In a small underwater thruster a dry brushless motor, 32 mm across, must be held by its front face in a round aluminium housing, and 600 of these holders are needed a year. Measured forward from a ledge in the housing, the motor's face lies at 0, with a boss 8 mm across and 1.5 mm high and two M3 threads, 4.5 mm deep and 24 mm apart; the ledge is open to 32.8 mm, the bore in front of it is 35 mm, and a turning hub 17.5 mm across begins at 3.5 mm. A plastic cup closes on the holder from the front, is made to suit its thickness, and has pockets for two M3 socket heads that take the motor's torque, 0.25 N m at peak.

The holder has to centre the motor, carry a small torque and take up less than 3.5 mm. I make it a plain disc, turned from 6061 bar and parted off, with the two holes drilled in a jig. Aluminium also leads some heat from the motor's face to the housing.

It is 34.94 mm across, so it drops into the 35 mm bore with 0.03 mm all round, and a 0.3 mm chamfer clears the corner at the ledge. At 3 mm thick it stays 0.5 mm behind the hub, and an M3 x 6 screw still reaches 3 mm into the motor's thread without bottoming.

The middle is open to 8.1 mm and fits the motor's boss. Two 3.4 mm holes pass the screws. Their heads stand proud on purpose: they enter the cup's pockets and stop the motor from turning. At 0.25 N m each head carries 0.25 / 0.024 = 10 N, so no separate key is needed.

CAD program (FreeCAD, mm):

```python
"""Motor plate."""

import math

import FreeCAD as App
import Part
from FreeCAD import Vector

CLEAR = {2: 2.4, 2.5: 2.9, 3: 3.4, 4: 4.5, 5: 5.5, 8: 9}
SEAT_D = 35
MOTOR_SCREWS = 24
MOTOR_BOSS = 8
PLATE_T = 3


def sin(angle):
    return math.sin(math.radians(angle))


def cos(angle):
    return math.cos(math.radians(angle))


def ring_of(radius, count, start=0):
    return [(radius * cos(start + 360 * k / count), radius * sin(start + 360 * k / count)) for k in range(count)]


MOTOR_HOLES = ring_of(MOTOR_SCREWS / 2, 2, 90)


def half_section(*points):
    """The section of a round piece, through (radius, z)."""
    corners = [Vector(x, 0, z) for x, z in points]
    return Part.Face(Part.makePolygon(corners + corners[:1]))


r = SEAT_D / 2 - 0.03
section = half_section((MOTOR_BOSS / 2 + 0.05, 0), (r - 0.3, 0), (r, 0.3), (r, PLATE_T), (MOTOR_BOSS / 2 + 0.05, PLATE_T))
plate = section.revolve(Vector(0, 0, 0), Vector(0, 0, 1), 360)
holes = [Part.makeCylinder(CLEAR[3] / 2, PLATE_T + 2, Vector(x, y, -1)) for x, y in MOTOR_HOLES]
plate = plate.cut(holes)

result = plate
Part.show(result)
```
